Between the output bearing and the strain wave gear of a robot joint, one piece must hold the gear's fixed ring and centre it on the bearing within 0.03 mm. From the bearing's rear face as zero, the ring's front face lies at 15 mm. The ring is Ø110 with sixteen M5 positions on Ø100, one of them for a dowel at 0°; the gear's cup, Ø81, turns inside it. The bearing offers a Ø117 recess 2.5 mm deep, and twelve M5 screws on Ø136, from 15°, pass from the bearing into the housing, with a 5 mm dowel at 180°. The housing's bore is Ø148 for the first 5 mm and Ø122 beyond. The motor's Ø120 carrier begins at 17.9 mm and should shed its heat here. Torque reaches 540 N m when the brake holds. We make 1,000 a year.

Centring and heat decide this one. 6061-T6 conducts well and turns cleanly, and a round piece from tube lets both pilots be cut true to each other.

A Ø117 register, 2 mm long, enters the bearing; a Ø110 pilot, 2.5 mm deep, takes the gear ring. Between them an 8 mm web carries fifteen screws and the dowel. Its Ø85 bore clears the cup by 2 mm all round.

The front is opened to Ø113 so that the M5 heads, which reach out to Ø108.5, fit inside. That leaves a 3.5 mm wall, where 540 N m makes 540,000 / (2π × 58.25² × 3.5) = 7 MPa of shear. The 5 mm flange is Ø147.6, loose in the housing, so only the bearing does the centring.

The rear rim ends at 17.5 mm. The 0.4 mm left before the motor carrier is for a thermal pad, which brings the heat across.

The model, in OpenSCAD:

```openscad
// Large gear case.

$fn = 96;

CENTRING = 0.01;  // off the register's diameter; register and gear ring's pilot must be coaxial within 0.03
LEAD = 0.5;  // lead-in chamfer
EDGE = 0.3;  // broken edge
CLEARANCE = 5.5;  // for M5
PILOT = 2.5;
REGISTER = 2;  // of the gear case in the output bearing
CASE_PLAY = 0.4;  // of the gear case in the housing
CUP_RECESS = 1;
CASE_WEB = 8;

spigot = 148;  // also the output bearing's outside
dowel = 5;
bearing_width = 20;
raceway = 110;
bearing_bolts = 12;
bearing_bolt_circle = 136;
bearing_bolt_start = 15;
flange = 5;
gear_pitch = 81;
gear_ring = 110;
gear_width = 14;
gear_bolts = 16;
gear_bolt_circle = 100;
gear_bolt_d = 5;
cup_length = 30;
carrier = 120;

cup_start = bearing_width - CUP_RECESS;
cup_end = cup_start + cup_length;
ring_start = cup_end - gear_width;
register = raceway + 7;
seat = ring_start - bearing_width;
web = seat - CASE_WEB;

eps = 0.01;

// The point at distance c from a toward b.
function toward(a, b, c) =
    let (p = [a[0], a[1]], q = [b[0], b[1]])
    p + (q - p) * c / norm(q - p);

// The points of an outline whose corners [r, z, c] are cut off by c.
function chamfered(corners) =
    let (n = len(corners))
    [for (k = [0 : n - 1])
        let (corner = corners[k])
        each len(corner) == 3
            ? [toward(corner, corners[(k + n - 1) % n], corner[2]),
               toward(corner, corners[(k + 1) % n], corner[2])]
            : [corner]];

// Its register centres the circular spline on the output bearing.
module gear_case_profile() {
    flange_r = (spigot - CASE_PLAY) / 2;
    body = carrier / 2;
    mouth = raceway / 2 + 1.5;
    bore = gear_pitch / 2 + 2;
    register_r = (register - CENTRING) / 2;

    polygon(chamfered([
        [mouth, -REGISTER, EDGE],
        [register_r, -REGISTER, LEAD],
        [register_r, 0],
        [flange_r, 0, EDGE],
        [flange_r, flange, LEAD],
        [body, flange],
        [body, seat + PILOT],
        [gear_ring / 2, seat + PILOT, EDGE],
        [gear_ring / 2, seat],
        [bore, seat, EDGE],
        [bore, web, EDGE],
        [mouth, web]
    ]));
}

// A through hole along z, at an angle on a circle.
module hole(circle, angle, d, z, depth) {
    rotate([0, 0, angle])
        translate([circle / 2, 0, z - eps])
            cylinder(d = d, h = depth + 2 * eps);
}

module gear_case_holes() {
    // bearing screw holes
    for (k = [0 : bearing_bolts - 1])
        hole(bearing_bolt_circle, bearing_bolt_start + 360 * k / bearing_bolts, CLEARANCE, 0, flange);

    // One of the circular spline's holes takes a dowel, which clocks the motor; the others take screws.
    for (k = [1 : gear_bolts - 1])
        hole(gear_bolt_circle, 360 * k / gear_bolts, CLEARANCE, web, CASE_WEB);

    // dowel hole: it clocks output bearing and gear case in the housing
    hole(bearing_bolt_circle, 180, dowel, 0, flange);

    // motor dowel hole
    hole(gear_bolt_circle, 0, gear_bolt_d, web, CASE_WEB);
}

module gear_case() {
    difference() {
        rotate_extrude($fn = 360) gear_case_profile();
        gear_case_holes();
    }
}

gear_case();
```
